The battery drawer of a robot closes an opening in the curved rear wall, and this is the front that people see. The wall's outside is R470 about a vertical axis. The opening spans 180 mm of arc and heights from 94 to 230 mm above the floor. The drawer behind is a U-shaped aluminium tray, 146 mm wide, with its underside at 98 and its sides reaching 151. A plastic handle sits behind the face and shows through it flush, with two rounded rims: 108 x 42 centred at 129, and 68 x 46 at 199, where the latch is. Its four screws stand 7.5° to each side, at 114 and 214. A 300 N pull on the locked handle is held at the latch. Indoors, 100 a year.

The face has to continue the wall's curve, so I cut it flat by laser and roll it to R470. It is 5052, like the tray it is welded to. It leaves 2 mm to the opening all round, which makes it 176 mm along the arc and 132 mm high.

The latch holds the pull 48 mm above the tray's sides, so the face bends there: 300 × 48 = 14.4 N m. A solid strip 25 mm high stays between the two windows. At 4 mm thick its section modulus is 176 × 16 / 6 = 470 mm³, and the stress is 31 MPa even if the handle's own flange did nothing.

The windows are about 0.5 mm larger than the handle's rims on each side. They are cut before rolling, so their sides end up square to the curve. The four screw holes are 4 mm, wide enough to take up the error of rolling.

The model, in CadQuery:

```python
"""Drawer face. Its windows are cut before it is rolled, so their sides stand square to the bow."""

from math import degrees
import cadquery as cq

LENGTH = 600
BOW_R = 470
BOW_X = LENGTH / 2 - BOW_R
SHEET = 3
PANEL_GAP = 0.5
BAY_ANGLE, BAY_LOW, BAY_HIGH, FACE_GAP = 11, 94, 230, 2  # battery opening
FACE_ANGLE = BAY_ANGLE - degrees(FACE_GAP / BOW_R)
HANDLE_Z = 129
GRIP = (104, 38)
GRIP_LIP = 10
LATCH_Z = 199
DISH = (64, 42)
POCKET_R = 8
POCKET_RIM = 2
HANDLE_SCREW_ANGLE = 7.5
HANDLE_SCREW_Z = (114, 214)
FACE_T = 4
WIDE = {3: 4, 5: 6, 6: 7}  # in bent, rolled and printed pieces

REAR_AXIS = ((-BOW_X, 0, 0), (-BOW_X, 0, 1))


def rear_sector(angle, low, high, inner, outer):
    """A part of the rear bow, angle to each side of the middle."""
    return (
        cq.Workplane("XZ")
        .center(-LENGTH / 2 - (inner + outer) / 2, (low + high) / 2)
        .rect(outer - inner, high - low)
        .revolve(
            2 * angle,
            (LENGTH / 2 - BOW_X + (inner + outer) / 2, 0),
            (LENGTH / 2 - BOW_X + (inner + outer) / 2, 1),
        )
        .rotate(*REAR_AXIS, -angle)
    )


POCKETS = [(HANDLE_Z, GRIP), (LATCH_Z, DISH)]

grow = POCKET_RIM + PANEL_GAP


def window(width, height, out):
    """The outline of a pocket's window, at a distance out from the bow."""
    return (
        cq.Sketch()
        .rect((width + 2 * grow) * (BOW_R + out) / (BOW_R - 2 * SHEET), height + 2 * grow)
        .vertices()
        .fillet(POCKET_R + grow)
    )


face = rear_sector(FACE_ANGLE, BAY_LOW + FACE_GAP, BAY_HIGH - FACE_GAP, -FACE_T, 0)

for z, (width, height) in POCKETS:
    plane = cq.Plane(origin=(-LENGTH / 2 + GRIP_LIP, 0, z), xDir=(0, -1, 0), normal=(-1, 0, 0))
    face = face.cut(
        cq.Workplane(plane)
        .placeSketch(
            window(width, height, -GRIP_LIP),
            window(width, height, GRIP_LIP).moved(cq.Location(cq.Vector(0, 0, 2 * GRIP_LIP))),
        )
        .loft(ruled=True)
    )

for angle in (-HANDLE_SCREW_ANGLE, HANDLE_SCREW_ANGLE):
    face = face.cut(
        cq.Workplane("YZ", origin=(-BOW_X, 0, 0))
        .pushPoints([(0, z) for z in HANDLE_SCREW_Z])
        .circle(WIDE[3] / 2)
        .extrude(-(BOW_R + SHEET))
        .rotate(*REAR_AXIS, angle)
    )

result = face
```
